One finger must release the latch that holds a pump's tube cartridge. Datum: the pivot, a fixed 3 mm pin; x right, y up, seen from the front.

- Two walls, 8.5 mm apart, hold the pin.
- A fixed 6 mm square bar fills x -2 to 4, y 3.3 to 9.3. It must stop the part at rest and after 25° of swing.
- The latch leg hangs on the left, its outer face at x -3 below the pivot. It is 8 mm thick, split by a gap of at least 4.1 mm, and its barb hooks under the bar. Pushed left by about 1.5 mm, the barb is free; the leg springs back by itself.
- The finger presses left at about (4, -15.5), normally with under 10 N, at worst 35 N.
- Wiped with water and ethanol.
- 3,000 a year.

This lever has to be narrow where it works inside the split leg, and wide where it pushes the leg and meets the finger. Its side profile is curved as well. Milling that from solid takes several set-ups, so I cast it in stainless 304 by lost wax, grind off the gate and ream the 3.1 mm pivot hole.

The neck is 3.2 mm wide and turns in the leg's gap with about 0.5 mm each side. Below it the paddle widens to 8 mm, so it pushes both prongs together and still fits between the walls.

The bar serves as both stops. A heel rests under its right edge, and a tail meets its left side after 25°. With the finger 16 mm from the pivot, the stroke is 7 mm. No return spring is needed, because the leg pushes the paddle back.

The tail's root is the weakest section, about 3.2 x 3.3 mm. With 35 N on the finger, the bar pushes back with 35 x 16 / 8.8 = 64 N, 7 mm from there, which gives about 80 MPa.

CAD program (build123d, mm):

```python
"""Trigger. Its neck turns between the latch's prongs, and its paddle pushes them. The bar stops its heel at rest, and its tail when pressed."""

from build123d import *

HEAD_DEPTH, HEAD_WALL = 27.5, 9.5
FACE = HEAD_DEPTH / 2
INNER = FACE - HEAD_WALL
BAR = 6
BAR_AT = (40, -1.5)
TRIGGER_AT = (39, -7.8)
TRIGGER_HOLE = 3.1
TRIGGER_NECK = 3.2
TRIGGER_SWING = 25


def outline(corners):
    """A face from corners (x, y) or (x, y, radius)."""
    face = Face(Wire.make_polygon([c[:2] for c in corners]))
    for x, y, r in (c for c in corners if len(c) > 2):
        face = face.fillet_2d(r, [face.vertices().sort_by_distance((x, y))[0]])
    return face if face.normal_at().Z > 0 else -face


side, heel = (bar - BAR / 2 - pivot for bar, pivot in zip(BAR_AT, TRIGGER_AT))
tip = Vector(side, heel + BAR - 0.5).rotate(Axis.Z, TRIGGER_SWING)
tail = [(-0.7, 2.85), (-3.6, 1.3, 0.6), (tip.X, tip.Y), (-7.5, 6.2), (-7.5, 0.3)]
paddle = [(-2.95, -2.9, 2), (-2.95, -10, 5), (4.7, -18.5), (6.2, -17.1), (-1.9, -8, 3.2)]
with BuildPart() as trigger:
    with BuildSketch():
        add(outline([(side + BAR, -1.5, 3), (side + BAR, heel), (side + BAR - 0.8, heel), *tail, *paddle]))
    extrude(amount=INNER, both=True)
    with BuildSketch(Plane.YZ):
        edge = [(8, TRIGGER_NECK / 2), (-4.5, TRIGGER_NECK / 2, 1), (-6.5, INNER - 0.25, 1), (-18.6, 3.6, 2)]
        add(outline(edge + [(c[0], -c[1], *c[2:]) for c in edge[::-1]]))
    extrude(amount=8, both=True, mode=Mode.INTERSECT)
    Hole(TRIGGER_HOLE / 2)

result = trigger.part
```
